Job: close a toy robot's left boot round its leg, from the side that faces the other foot. Sizes are from the seam, the ground and the leg's axis.
- The leg is a bar 8 mm fore and aft that reaches 8.5 mm past the seam into this half. A 4 mm peg goes another 4.5 mm, at 22 mm height.
- The outer half has two screw bosses, 4.8 mm across, that begin 1.0 mm beyond the seam on its side: 9 mm forward at 30.5 mm height and 11.5 mm back at 36 mm.
- Screws are 2.3 by 8 mm with 4.4 mm heads, driven from this side. At least 6 mm must enter the bosses.
- A sole is cemented at 7.45 mm height; its two hooks, 8 mm wide across the seam, catch at 9.35 mm, 36 mm forward and 19 mm back.
- At its closest, the robot's middle plane lies 30 mm from the seam.
- It carries a 420 g toy and has to stand up to drops.
- Make 200,000 a year.

Most of the leg's width lies in this half, so the lid has a notch 8.55 mm deep and 8.2 mm wide for it. Below the notch a socket 6.8 mm across takes the peg and keeps the leg from pulling out.

The screws go in from here. Each runs down a well with a 5 mm bore for its head and bears on a seat 1.6 mm thick, so 6.4 mm of the 8 mm screw enters the outer half. The well's rim crosses the seam by 2.4 mm and surrounds the other half's boss for 1.4 mm. That lines up the halves without separate pins.

ABS with 1.7 mm walls is moulded and pulled straight from the seam, and the wells lie along the same pull, so the mould needs no slides for them. The sides of the tongue's four laces narrow by 1° away from the seam: if they widened by only 0.06 mm a side, they would catch in the mould. A solid tongue would be 3.2 mm thick, 3.8 mm at the laces, and would sink. So it has a hollow 1.5 mm deep behind it, open to the seam, which leaves 1.7 mm of wall and 2.3 mm at the laces. Near the lid the tongue stands only 0.9 mm proud, and the hollow is 0.9 mm deep. The collar round the top of the shaft would be 2.9 mm thick if solid: it has a hollow 1.2 mm deep, open to the seam at the heel. Both hollows stop 1.7 mm short of the edges where tongue and collar step down to the shaft, or only 0.2 and 0.5 mm of wall would be left there. The floor, at 7.5 mm height, has two notches for the sole's hooks. The ankle disc is the furthest point at 26 mm, which leaves 4 mm to the robot's middle plane.

CAD program (CadQuery, mm):

```python
"""Left boot inner. It lies on its seam, Z = 0, and reaches toward -Z; X points backward from the leg's axis, Y up from the ground."""

import math
import cadquery as cq

LIMB_WALL = 1.7
DRAFT = 1.0
RIB_DRAFT = 0.8
BOOT_FLOOR = 7.5
SHAFT = [(5, 27, 27, 21.8, 2.8), (18, 23.5, 25.5, 21.3, 2.8), (29, 20, 23.3, 19.4, 2.7), (40, 17, 20.3, 17.4, 2.6), (47, 15.4, 18.3, 15, 2.6), (55, 14, 16, 11, 2.6)]
TOE = [(4, 47.6, 4, 21.4, 2.4), (12, 47, 3, 21, 2.4), (17, 45, 0, 19.8, 2.3), (22, 40.6, -5, 16, 2.2), (25.6, 34.6, -11, 11, 2.1), (27.5, 28, -17, 5.4, 2), (27.9, 24.5, -20.5, 2, 2)]
TOE_CAP = [[(-52, 14.6), (-40, 14.8), (-29, 15.4), (-22.5, 18.5), (-20.3, 24), (-20, 32)], [(-52, 32)]]
TOE_BEAD = [[(-52, 14.2), (-40, 14.4), (-29, 15), (-22.2, 18.2), (-19.9, 24), (-19.6, 32)], [(-20.9, 32), (-21.2, 24), (-23.2, 19.1), (-29.2, 16.3), (-40, 15.7), (-52, 15.5)]]
COLLAR = [[(-11, 58), (-10, 43), (-5, 37.5), (8, 36), (26, 37)], [(26, 58)]]
BOOT_TOP, BOOT_SLOPE = 48.4, 19
ANKLE_AT, ANKLE_R, ANKLE_Z = (7, 19.6), 10.6, 26
TONGUE_Y, TONGUE_ROWS = (29.5, 44.2), 4
BOOT_OFFSET = 4
SOLE_HOOKS = ((-36, -1), (19, 1))
HOOK_W = 8
CLEAR_D = 2.5
BOSS_D = 4.8
WELL_D = 5
SEAT_T = 1.6
WELL_WALL = 1.3
WELL_RIM = 1.4
BOOT_SCREWS = ((-9, 30.5), (11.5, 36))
LIMB_JOINT_Z = 1
LINK_W = 9
LINK_D = 8
PEG_Y = 22
PEG_D = 4


def tan(degrees):
    return math.tan(math.radians(degrees))


def eased(rows, count):
    """Rows at even steps, on curves that pass through the given ones and never overshoot them."""
    steps = [math.dist(a[:4], b[:4]) for a, b in zip(rows, rows[1:])]
    rates = [[(v - u) / h for u, v in zip(a, b)] for a, b, h in zip(rows, rows[1:], steps)]
    slopes = [rates[0], *([2 * p * q / (p + q) if p * q > 0 else 0 for p, q in zip(a, b)] for a, b in zip(rates, rates[1:])), rates[-1]]
    out = []
    for i in range(count):
        s, k = i * sum(steps) / (count - 1), 0
        while k < len(steps) - 1 and s > steps[k]:
            s, k = s - steps[k], k + 1
        t, h = s / steps[k], steps[k]
        out.append([(1 + 2 * t) * (1 - t) ** 2 * a + t * (1 - t) ** 2 * h * p + t * t * (3 - 2 * t) * b + t * t * (t - 1) * h * q for a, b, p, q in zip(rows[k], rows[k + 1], slopes[k], slopes[k + 1])])
    return out


def neighbours(rows):
    return [(rows[max(k - 1, 0)], row, rows[min(k + 1, len(rows) - 1)]) for k, row in enumerate(rows)]


def grown(rows, h):
    """The rows (station, three reaches, shape) of the surface that lies h further out."""
    out = []
    for a, row, b in neighbours(rows):
        slopes = [(b[i] - a[i]) / (b[0] - a[0]) for i in (1, 2, 3)]
        steepest = max(slopes, key=abs)
        shift = -h * steepest / math.hypot(1, steepest)
        out.append((row[0] + shift, *(r + h * math.hypot(1, m) + m * shift for r, m in zip(row[1:4], slopes)), row[4]))
    return out


def spaced(fine, count):
    """Points at even steps along a finely drawn curve, and the step."""
    run = [0]
    for a, b in zip(fine, fine[1:]):
        run.append(run[-1] + math.dist(a, b))
    inner, i = [], 0
    for k in range(1, count):
        s = run[-1] * k / count
        while run[i + 1] <= s:
            i += 1
        inner.append([u + (v - u) * (s - run[i]) / (run[i + 1] - run[i]) for u, v in zip(fine[i], fine[i + 1])])
    return [cq.Vector(*p) for p in (fine[0], *inner, fine[-1])], run[-1] / count


def arch(y, x0, x1, depth, n, past, steep):
    """A half section at height y from x0 to x1, with draft; it starts a little past the seam. n: 2 an ellipse, 4 nearly square."""
    half, high = (x1 - x0) / 2, depth + past
    lean = min(tan(1.5) * steep * high, 0.5 * half)
    fine = []
    for k in range(201):
        c, rise = math.cos(k * math.pi / 200), math.sin(k * math.pi / 200) ** (2 / n) if 0 < k < 200 else 0
        fine.append((x0 + half + (half - lean * rise) * math.copysign(abs(c) ** (2 / n), c), y, high * rise - past))
    points, step = spaced(fine, 16)
    ways = [cq.Vector(-lean, 0, way * high).normalized() * step for way in (1, -1)]
    curve = cq.Edge.makeSpline(points, tangents=ways, parameters=[float(k) for k in range(17)], scale=False)
    return cq.Wire.assembleEdges([curve, cq.Edge.makeLine(points[-1], points[0])])


def trunk(rows, h, past, count=20):
    """Half of an upright body, grown by h; rows are (height, reach to -X, reach to +X, depth, fullness)."""
    rows = eased(grown(rows, h), count)
    steep = [min(math.hypot(1, max(abs(b[1] - a[1]), abs(b[2] - a[2])) / (b[0] - a[0])), 4) for a, _, b in neighbours(rows)]
    sections = [arch(y, -lo, hi, depth, n, past + 0.07 * h, s) for (y, lo, hi, depth, n), s in zip(rows, steep)]
    return cq.Workplane(obj=cq.Solid.makeLoft(sections))


def shifted(points, by):
    """The corners of an anticlockwise outline, moved outward."""
    out = []
    for a, p, b in zip(points[-1:] + points[:-1], points, points[1:] + points[:1]):
        n1, n2 = (cq.Vector(v[1] - u[1], u[0] - v[0], 0).normalized() for u, v in ((a, p), (p, b)))
        step = (n1 + n2) * (by / max(1 + n1.dot(n2), 0.3))
        out.append((p[0] + step.x, p[1] + step.y))
    return out


def outline(runs, z=0.0, grow=0.0):
    """A closed wire at depth z through runs of points."""
    corners = list(dict.fromkeys(p for run in runs for p in run))
    area = sum(a[0] * b[1] - b[0] * a[1] for a, b in zip(corners, corners[1:] + corners[:1]))
    moved = dict(zip(corners, shifted(corners, math.copysign(1, area) * grow)))
    edges = []
    for run, following in zip(runs, runs[1:] + runs[:1]):
        points = [cq.Vector(*moved[p], z) for p in run]
        if len(run) > 1:
            edges.append(cq.Edge.makeSpline(points) if len(run) > 2 else cq.Edge.makeLine(*points))
        if run[-1] != following[0]:
            edges.append(cq.Edge.makeLine(points[-1], cq.Vector(*moved[following[0]], z)))
    return cq.Wire.assembleEdges(edges)


def prism(runs, z0, z1, draft=DRAFT, grow=0.0, true_at=0.0):
    """An outline drawn from z0 up to z1, narrowing by the draft; it has its drawn size at true_at."""
    wires = [outline(runs, z, grow - tan(draft) * (z - true_at)) for z in (z0, z1)]
    return cq.Workplane(obj=cq.Solid.makeLoft(wires, True))


def oblong(x0, y0, x1, y1):
    return [[(x0, y0)], [(x1, y0)], [(x1, y1)], [(x0, y1)]]


def relief(skin, runs, draft=DRAFT, grow=0.0, true_at=10):
    """What lies of a skin within the outline, seen along the pull."""
    return skin.intersect(prism(runs, -3, 48, draft, grow, true_at))


def post(at, d, z0, z1, draft=RIB_DRAFT):
    """A round post or hole that is d across at z0 and widens toward z1."""
    foot, way, high = cq.Vector(*at, z0), cq.Vector(0, 0, math.copysign(1, z1 - z0)), abs(z1 - z0)
    if draft:
        return cq.Workplane(obj=cq.Solid.makeCone(d / 2, d / 2 + high * tan(draft), high, foot, way))
    return cq.Workplane(obj=cq.Solid.makeCylinder(d / 2, high, foot, way))


def beyond(z=0.0):
    """All that lies below depth z."""
    return cq.Workplane("XY", origin=(0, 0, z - 100)).box(600, 600, 100, centered=(True, True, False))


def shaft(h=0.0):
    return trunk(SHAFT, h, 1.0, 10)


def toe(h=0.0):
    return trunk(TOE, h, 0.7, 14)


def across(points, x0=-70, x1=70):
    """A bar along X whose section is given as (Y, Z) points."""
    return cq.Workplane("YZ", origin=(x0, 0, 0)).polyline(points).close().extrude(x1 - x0)


def over_boot(drop=0.0):
    """What lies above the boot's lid, which rises toward the outer side."""
    return across([(BOOT_TOP - drop - tan(BOOT_SLOPE) * z, z) for z in (-5, 40)] + [(90, 40), (90, -5)])


def under_boot(rise=0.0):
    return across([(BOOT_FLOOR + rise + tan(RIB_DRAFT) * z, z) for z in (-5, 40)] + [(-20, 40), (-20, -5)])


def boot_skin():
    """The outside of a boot half: shaft with collar, toe with cap, laced tongue and ankle disc."""
    low, high = TONGUE_Y
    skin = (
        shaft()
        .union(relief(shaft(1.2), COLLAR))
        .union(toe())
        .union(relief(toe(0.6), TOE_CAP))
        .union(relief(toe(1.1), TOE_BEAD, draft=0.5))
        .union(shaft(0.9).intersect(across([(high - 1, -2.2), (high - 1, 3), (BOOT_TOP + 5, 2.6), (BOOT_TOP + 5, -2.2)], x1=-5)))
        .union(shaft(1.5).intersect(across([(low - 3, -2), (low - 3, 6.3), (high, 3.3), (high + 0.3, -2)], x1=-5)))
    )
    pitch = (high - low) / TONGUE_ROWS
    laces = shaft(2.1)
    for k in range(TONGUE_ROWS):
        y, wide, lean = low + k * pitch, 4.7 - 0.6 * k, tan(DRAFT)
        foot, top = y + 0.17, y + pitch - 0.96  # at the seam, where the laces of both halves meet
        row = across([(foot - 2.5 * lean, -2.5), (foot + wide * lean, wide), (top - (wide - 0.5) * lean, wide - 0.5), (top + 2.5 * lean, -2.5)], x1=-5)
        skin = skin.union(row.intersect(laces))
    disc = cq.Workplane("XY", origin=(*ANKLE_AT, ANKLE_Z))
    ring = disc.circle(7.4).circle(6.4).extrude(-0.5)
    slot = disc.slot2D(10, 1.2, 60).extrude(-0.5)
    return (
        skin
        .union(post(ANKLE_AT, 2 * ANKLE_R - 3.4, ANKLE_Z, ANKLE_Z - 1.3, 45))
        .union(post(ANKLE_AT, 2 * ANKLE_R - 0.8, ANKLE_Z - 1.3, 14, 9))
        .cut(ring)
        .cut(slot)
        .cut(over_boot())
        .cut(under_boot())
    )


def well(at, joint_z):
    """The tube in a shell whose floor a screw's head bears on, and its bore."""
    seat = joint_z + SEAT_T
    return post(at, WELL_D + 2 * WELL_WALL, joint_z - WELL_RIM, 50, DRAFT), [post(at, WELL_D, seat, 50, DRAFT), post(at, CLEAR_D, seat + 1, joint_z - 3, 0), post(at, BOSS_D + 0.15, joint_z, joint_z - 2, 6)]


def hollowed(skin, room, fittings):
    """A half shell: the skin less the room, with the bosses and wells that stand in the room or past the seam."""
    return (
        skin
        .cut(room.cut(fittings))
        .cut(beyond().cut(fittings))
        .union(fittings.intersect(beyond(0.2)))
    )


def boot_room(wall):
    # hollows behind tongue and collar, open to the seam; they stop a wall short of the edges outside
    low, high = TONGUE_Y
    return (
        shaft(-wall)
        .union(toe(-wall))
        .union(shaft(1.5 - wall).intersect(across([(low - 1.6, -2), (low - 1.5, 6 - wall), (high - wall, 3.5 - wall), (high - wall + 0.1, -2)], x1=-5)))
        .union(shaft(0.9 - wall).intersect(across([(high - 3, -2.2), (high - 3, 3 - wall), (BOOT_TOP + 5, 2.6 - wall), (BOOT_TOP + 5, -2.2)], x1=-5)))
        .union(relief(shaft(1.2 - wall), COLLAR, grow=-wall))
        .union(post(ANKLE_AT, 2 * (ANKLE_R - 0.8 - wall), ANKLE_Z - 0.4 - wall, 14, 5))
        .cut(over_boot(wall))
        .cut(under_boot(wall))
    )


# How far the leg link reaches into the boot half.
link_face = LINK_W / 2 + BOOT_OFFSET + 0.05


def boot_notches():
    """The link's way through the lid, and the floor's notches for the sole's hooks."""
    hooks = [prism(oblong(y + way * 0.1, -10, y - way * 2.2, BOOT_FLOOR + LIMB_WALL + 0.6), -1, HOOK_W / 2 + 0.3, DRAFT, true_at=HOOK_W / 2) for y, way in SOLE_HOOKS]
    return [prism(oblong(-LINK_D / 2 - 0.08, 41, LINK_D / 2 + 0.08, 80), -1, link_face, RIB_DRAFT, true_at=link_face), *hooks]


wells = [well(at, -LIMB_JOINT_Z) for at in BOOT_SCREWS]
fittings = post((0, PEG_Y), PEG_D + 2.8, link_face, 30)
for tube, _ in wells:
    fittings = fittings.union(tube)

boot = hollowed(boot_skin(), boot_room(LIMB_WALL), fittings)
for _, holes in wells:
    for hole in holes:
        boot = boot.cut(hole)
boot = boot.cut(post((0, PEG_Y), PEG_D + 0.26, link_face - 1, ANKLE_Z - 2.8, -0.7))
for notch in boot_notches():
    boot = boot.cut(notch)

result = boot.solids().mirror("XY")
```
